This case carries a robot's right drive wheel, its motor and gears, and swings as the suspension arm. Datum: the wheel axle; u rearward, v up, w outward from the motor's mounting face.

- Motor on the inward side at (-45.5, 15.8): boss 6.2, two M3 holes 17 apart.
- Gear pins of 2 mm at (-31, 15.8) and (-18.1, 9.2); gear tip radius 11.8, and 16.5 on the axle.
- Axle 4.95 in a bush 8 × 3.5; the hollow wheel covers w -18.5 to -1.5.
- Hinge pin of 4 mm at (-46, -8), held by a carrier from w -16.15 inward.
- Cover at w 10.3, with 2.2 screws at (-33.8, -1.6), (-55.6, 15.8) and (20.3, 0).
- Spring hook at (-45.5, 35), w 5, pulling 8.7 N rearward.
- The carrier's ledge at u 21 to 28.5, v 27.5, stops the arm upward. Its stop, 6.5 to 13 from the hinge, ends a 31° drop.

Wheel load 17 N, jam torque 0.5 N m, dust; 300,000 a year.

One ABS moulding can hold the motor, pins, bush and hinge, so their centres don't depend on screws. The tray follows the gears and opens outward toward its cover. Its walls are about 1.8 thick at the rim and 2.2 at the floor, with 1.3° of draft.

The wheel is hollow, so I run a tube 9.6 mm long into it and seat the bush at the tube's end. The bush's centre then lies 2 mm from the tyre's middle plane, and the wheel load hardly bends the axle.

The hinge tube is 19 long, counting the 3 mm plate at its root, which keeps the arm from twisting on its pin. A fin 4 thick on this tube meets the carrier's stop at 31°. A finger with a 3 mm tip radius bears under the ledge and takes the weight. The spring hooks round a 4 mm post on a ribbed horn, and a nib keeps it on.

CAD program (build123d, mm):

```python
"""Right gear case. Drawn with x, y, z as u, v, w, then mirrored for the right side: in the finished part x points forward, so u is -x."""

from math import acos, atan2, cos, degrees, dist, radians, sin, tan
from build123d import *

def polar(r, angle, centre=(0, 0)):
    return centre[0] + r * cos(radians(angle)), centre[1] + r * sin(radians(angle))


SIDES = (1, -1)  # left, right
ADD = Mode.ADD
CUT = Mode.SUBTRACT
DRAFT, AMPLE = 0.6, 1.3  # on deep walls, and on shallow ones
SMALL_BOSS = 4.8
SMALL_PILOT = 1.7
PIN_SEAT = 1.97
FINE, COARSE, PINION, WHEEL_TEETH = 0.5, 0.7, 12, 46
STAGE = FINE * (PINION + WHEEL_TEETH) / 2
MOTOR_BOSS = 6.2
MOTOR_HOLES = 17
PIVOT = (-46, -8)
PIVOT_D = 4
TRAIN_ANGLE = 153
SECOND_AT = polar(COARSE * (PINION + WHEEL_TEETH) / 2, TRAIN_ANGLE)
FIRST_AT = polar(STAGE, TRAIN_ANGLE, SECOND_AT)
WHEEL_MOTOR = polar(STAGE, 180, FIRST_AT)
CASE_T = 1.8
CASE_SEAM = 10.3
FIRST_W = 2.2
SECOND_W = 5.5
THIRD_W = 8.8
CASE_SCREWS = [(-33.8, -1.6), (-55.6, WHEEL_MOTOR[1]), (20.3, 0)]
AXLE_W = (-18.3, -10, 16.2)
BUSH_D = 8
BUSH_L = 3.5
HORN = (WHEEL_MOTOR[0], 35)
SPRING_W = 5
SPRING_POST = 4
REST, REST_R, FIN_T = (22, 24.5), 3, 4  # the finger that carries the robot's weight, and the fin that ends the drop


def outline(*corners):
    """A polygon; a third number rounds that corner."""
    points = [corner[:2] for corner in corners]
    if sum(a[0] * b[1] - a[1] * b[0] for a, b in zip(points, points[1:] + points[:1])) < 0:
        points.reverse()
    with BuildSketch() as plan:
        Polygon(*points, align=None)
        for x, y, *radius in corners:
            if radius and radius[0]:
                fillet(plan.vertices().sort_by_distance((x, y))[0], radius[0])
    return plan.sketch


def rect(x0, x1, y0, y1, r=0):
    return outline((x0, y0, r), (x1, y0, r), (x1, y1, r), (x0, y1, r))


def disc(at, r):
    with BuildSketch() as plan, Locations(at[:2]):
        Circle(r)
    return plan.sketch


def hull(*rounds):
    """The outline round circles (x, y, radius), given counter-clockwise."""
    pairs = list(zip(rounds, rounds[1:] + rounds[:1]))
    ways = [degrees(atan2(b[1] - a[1], b[0] - a[0]) - acos((a[2] - b[2]) / dist(a[:2], b[:2]))) for a, b in pairs]
    with BuildSketch() as plan:
        with BuildLine():
            for (a, b), way, onward in zip(pairs, ways, ways[1:] + ways[:1]):
                Line(polar(a[2], way, a), polar(b[2], way, b))
                CenterArc(b[:2], b[2], way, (onward - way) % 360)
        make_face()
    return plan.sketch


def spot(x, y, turn=0):
    return Pos(x, y) * Rot(0, 0, turn)


def drawn(plans, z0, z1, draft=DRAFT, on=Plane.XY):
    """Plans extruded from z0, where they have their size, to z1, narrowing by the draft."""
    faces = [face for plan in (plans if isinstance(plans, list) else [plans]) for face in plan.faces()]
    faces = [on.offset(z0).location * (face if face.normal_at().Z * (z1 - z0) > 0 else -face) for face in faces]
    return [extrude(face, abs(z1 - z0), taper=draft, mode=Mode.PRIVATE) for face in faces]


def prism(plans, z0, z1, mode=ADD, draft=DRAFT, on=Plane.XY):
    return add(drawn(plans, z0, z1, draft, on), mode=mode)


def slab(plans, z0, z1, mode=ADD, on=Plane.XY):
    """Plans extruded without draft."""
    return prism(plans, z0, z1, mode, 0, on)


def posts(places, d, z0, z1, mode=ADD, draft=DRAFT, on=Plane.XY):
    """Round posts or holes of diameter d at z0, narrowing toward z1."""
    high, way = abs(z1 - z0), on.z_dir * (1 if z1 > z0 else -1)
    feet = [Plane(on.from_local_coords((x, y, z0)), z_dir=way) for x, y, *_ in places]
    tip = d / 2 - high * tan(radians(draft))
    return add([Solid.make_cone(d / 2, tip, high, foot) if draft else Solid.make_cylinder(d / 2, high, foot) for foot in feet], mode=mode)


def rounds(places, d, z0, z1, mode=ADD, on=Plane.XY):
    return posts(places, d, z0, z1, mode, 0, on)


def holes(places, d, z0, z1, on=Plane.XY):
    return rounds(places, d, z0, z1, CUT, on)


def seats(places, d, mouth, floor, lead=0.3):
    """Holes with a lead-in chamfer at the mouth."""
    way, r = (1 if floor > mouth else -1), d / 2
    turned([(0, mouth), (r + lead, mouth), (r, mouth + way * lead), (r, floor), (0, floor)], places, CUT)


def turned(profile, places=((0, 0),), mode=ADD):
    """A profile (radius, z) revolved about upright axes."""
    solid = revolve(Plane.XZ * outline(*profile), Axis.Z, mode=Mode.PRIVATE)
    return add([Pos(x, y) * solid for x, y, *_ in places], mode=mode)


def motor_screws(at, angle):
    return [polar(MOTOR_HOLES / 2, angle + turn, at) for turn in (0, 180)]


def motor_seat(at, angle, z0, z1):
    holes([at], MOTOR_BOSS + 0.1, z0, z1)
    holes(motor_screws(at, angle), 3.2, z0, z1)


O = [(0, 0)]


def case_plan(inset=0):
    return hull((0, 0, 20.5 - inset), (*FIRST_AT, 14.2 - inset), (*WHEEL_MOTOR, 13.4 - inset))


def spring_post(at, w0):
    """A post for a spring's hook, with a nib that keeps the hook on."""
    posts([at], SPRING_POST + 2 * (SPRING_W - w0) * tan(radians(DRAFT)), w0, SPRING_W + 3)
    slab(spot(*at) * rect(-1, 1, 0, 3.4), SPRING_W + 1.7, SPRING_W + 3)


side = -1

with BuildPart() as case:
    prism(case_plan(-0.2) + disc(CASE_SCREWS[2], 3.8), 0, CASE_SEAM, draft=AMPLE)
    prism(hull((*PIVOT, 4.5), (-30, 3, 6), (*WHEEL_MOTOR, 9)), 0, 3)
    prism(hull((*REST, REST_R), (10, 12, 6), (15, 4, 5)), 0, 3, draft=AMPLE)
    slab(hull((*WHEEL_MOTOR, 10), (*HORN, SPRING_POST / 2 + 0.1)), 0, 1.5)
    prism([hull((*HORN, 0.9), (WHEEL_MOTOR[0] + way * 6.5, WHEEL_MOTOR[1] + 9, 0.9)) for way in SIDES], 1, 3.2, draft=AMPLE)  # ribs of the horn
    prism(case_plan(CASE_T), CASE_SEAM, CASE_T, CUT, AMPLE)
    spring_post(HORN, 0.5)
    # Pivot tube with the fin that ends the drop
    prism(disc(PIVOT, 4.4) + spot(*PIVOT) * rect(-12, 0, -FIN_T / 2, FIN_T / 2), 0, -16)
    r = PIVOT_D / 2 + 0.05
    turned([(0, 3), (r + 0.4, 3), (r + 0.07, 2.6), (r, -4), (r, -9), (r + 0.07, -16), (0, -16)], [PIVOT], CUT)
    # Seats of the axle's bush, the gear pins and the motor
    posts(O, BUSH_D + 3.8, 0, AXLE_W[1] + 0.4, draft=AMPLE)
    posts(O, 9.2, CASE_T - 1, THIRD_W - 0.15, draft=AMPLE)
    posts(O, 5.9, THIRD_W, 0, CUT, AMPLE)
    seats(O, BUSH_D - 0.08, AXLE_W[1] + 0.4, AXLE_W[1] + 0.2 + BUSH_L)
    posts(O, 5.9, AXLE_W[1] + BUSH_L, 0, CUT, AMPLE)
    rounds([FIRST_AT], 4.4, 1, FIRST_W - 0.1)
    posts([SECOND_AT], 4.5, 1, SECOND_W - 0.15, draft=AMPLE)
    holes([FIRST_AT, SECOND_AT], PIN_SEAT, 0, CASE_SEAM)
    motor_seat(WHEEL_MOTOR, 90, 0, CASE_T)
    posts(CASE_SCREWS, SMALL_BOSS + 0.4, 1, CASE_SEAM, draft=AMPLE)
    posts(CASE_SCREWS, SMALL_PILOT + 0.06, CASE_SEAM, CASE_SEAM - 6.5, CUT)
    if side < 0:
        mirror(about=Plane.YZ, mode=Mode.REPLACE)

result = case.part
```
